The table of our slide is a slotted aluminium profile, and its two sawn ends are open. Design the cover that closes them. It keeps the loose M5 nuts in their slots and hides the saw cut.

Taking the middle of the end face as datum, the profile is 60 mm wide and 30 mm high, with 2 mm corner radii. Two holes, reamed to 7 mm, 10 mm deep and lightly chamfered, lie 15 mm to either side on the horizontal centre line. Nothing else is machined for it to hold on to.

The cover may stand out up to 8 mm. It sees only the push of a sliding nut and the odd knock, indoors. Users will take it off now and then with a small screwdriver to add nuts, and expect it to hold again afterwards. No screws should show. We need 4,000 a year.

At 4,000 a year a small mould pays, and it can form the fixing together with the cover. The material is black ABS, tough enough for pegs that must spring.

The cover matches the 60 × 30 mm end and is 4 mm thick, hollowed 2 mm deep so that face and rim are both 2 mm. Even walls keep sink marks off the visible side.

Two hollow pegs, 8 mm long, enter the 10 mm holes. Their bodies are 6.6 mm and go in freely. Four ribs on each rise to 7.09 mm near the root, 0.09 mm over the hole, and taper toward the tip to lead in. A slit of at least 1.2 mm splits each peg into two springy halves, so the grip doesn't depend on crushing the ribs and returns after removal.

A notch in the lower rim, 10 mm wide and 1.2 mm high, takes the screwdriver. Outer walls and the pegs' bodies have 1° of draft, and everything draws along one axis, so the mould needs no slides.

CAD program (FreeCAD, mm):

```python
"""Carriage cap. A hollow cap that closes the slots. Its rim is on z = 0, and two slit, ribbed pegs press into the core holes; it is prised off at the notch."""

import math
import FreeCAD as App
import Part
from FreeCAD import Vector

CHAMFER = 0.5
CARRIAGE_W = 60
CARRIAGE_H = 30
CARRIAGE_R = 2
PEG_HOLE_D = 7
CAP_T, CAP_EDGE_R = 4, 1.5
CAP_WALL, CAP_INSIDE_R, DRAFT = 2, 0.6, 1
PEG_D, PEG_BORE, PEG_L, PEG_SLIT = 6.6, 4.6, 8, 1.2  # slit into two springy halves
RIBS, RIB_D, RIB_ARC, RIB_SEAT_L, RIB_L = 4, PEG_HOLE_D + 0.09, 45, 3, 7  # on the pegs
PRY_W, PRY_H = 10, 1.2  # a notch in the lower rim

ORIGIN, Z_AXIS = Vector(0, 0, 0), Vector(0, 0, 1)


def lean(height):
    """How far a drafted wall falls back over that height."""
    return height * math.tan(math.radians(DRAFT))


def rounded_rectangle(width, height, radius, z):
    x, y = width / 2 - radius, height / 2 - radius
    centres = [(x, y), (-x, y), (-x, -y), (x, -y)]
    arcs = [Part.makeCircle(radius, Vector(cx, cy, z), Z_AXIS, 90 * i, 90 * i + 90)
            for i, (cx, cy) in enumerate(centres)]
    edges = []
    for i, arc in enumerate(arcs):
        edges += [Part.makeLine(arcs[i - 1].Vertexes[-1].Point, arc.Vertexes[0].Point), arc]
    return Part.Wire(edges)


def drafted_block(width, height, radius, depth, edge_r):
    """A block with rounded corners and drafted walls, its top edge filleted."""
    d = lean(depth)
    block = Part.makeLoft([rounded_rectangle(width, height, radius, 0),
                           rounded_rectangle(width - 2 * d, height - 2 * d, radius - d, depth)], True, True)
    return block.makeFillet(edge_r, [e for e in block.Edges if abs(e.CenterOfMass.z - depth) < 0.001])


def xz_face(points, y=0):
    """A polygon face parallel to the XZ plane."""
    corners = [Vector(x, y, z) for x, z in points]
    return Part.Face(Part.makePolygon(corners + corners[:1]))


def cap_outside():
    return drafted_block(CARRIAGE_W, CARRIAGE_H, CARRIAGE_R, CAP_T, CAP_EDGE_R)


hollow, outside = CAP_T - CAP_WALL, cap_outside()

pry_top = PRY_W / 2 - PRY_H * math.tan(math.radians(3 * DRAFT))
notch = xz_face([(-PRY_W / 2, 0), (PRY_W / 2, 0), (pry_top, PRY_H), (-pry_top, PRY_H)],
                -CARRIAGE_H / 2 - 2 * CAP_WALL).extrude(Vector(0, 4 * CAP_WALL, 0))
room = drafted_block(CARRIAGE_W - 2 * CAP_WALL, CARRIAGE_H - 2 * CAP_WALL, 2 * CAP_INSIDE_R, hollow, CAP_INSIDE_R)
cap = outside.cut(notch).cut(room)

peg = xz_face([(RIB_D / 2 + lean(hollow), hollow), (PEG_BORE / 2 - lean(PEG_L + hollow), hollow), (PEG_BORE / 2, -PEG_L),
               (PEG_D / 2 - CHAMFER, -PEG_L), (PEG_D / 2 - lean(RIB_L), -RIB_L), (PEG_D / 2, 0), (RIB_D / 2, 0)])
peg = peg.revolve(ORIGIN, Z_AXIS, 360)

rib = xz_face([(PEG_D / 2 - CHAMFER, 0), (PEG_D / 2 - CHAMFER, -RIB_L), (RIB_D / 2, -RIB_SEAT_L), (RIB_D / 2, 0)])
rib = rib.revolve(ORIGIN, Z_AXIS, RIB_ARC)
ribs = [rib.rotated(ORIGIN, Z_AXIS, 180 / RIBS - RIB_ARC / 2 + i * 360 / RIBS) for i in range(RIBS)]
peg = peg.fuse(ribs).removeSplitter()

root, mouth = hollow - 1.5 * CAP_INSIDE_R, PEG_SLIT / 2 + lean(PEG_L)
slit = xz_face([(mouth, -PEG_L), (PEG_SLIT / 2, root), (-PEG_SLIT / 2, root), (-mouth, -PEG_L)], -RIB_D)
slit = slit.extrude(Vector(0, 2 * RIB_D, 0))
slit = slit.makeFillet(0.4 * PEG_SLIT, [e for e in slit.Edges
                                        if abs(e.CenterOfMass.z - root) < 0.001 and abs(e.CenterOfMass.x) > 0.1])
peg = peg.cut(slit)

cap = cap.fuse([peg.translated(Vector(x, 0, 0)) for x in (-CARRIAGE_H / 2, CARRIAGE_H / 2)]).removeSplitter()
cap = cap.makeFillet(CAP_INSIDE_R, [e for e in cap.Edges
                                    if len(e.Vertexes) == 1 and isinstance(e.Curve, Part.Circle)
                                    and abs(e.CenterOfMass.z - hollow) < 0.01])

result = cap
Part.show(result)
```
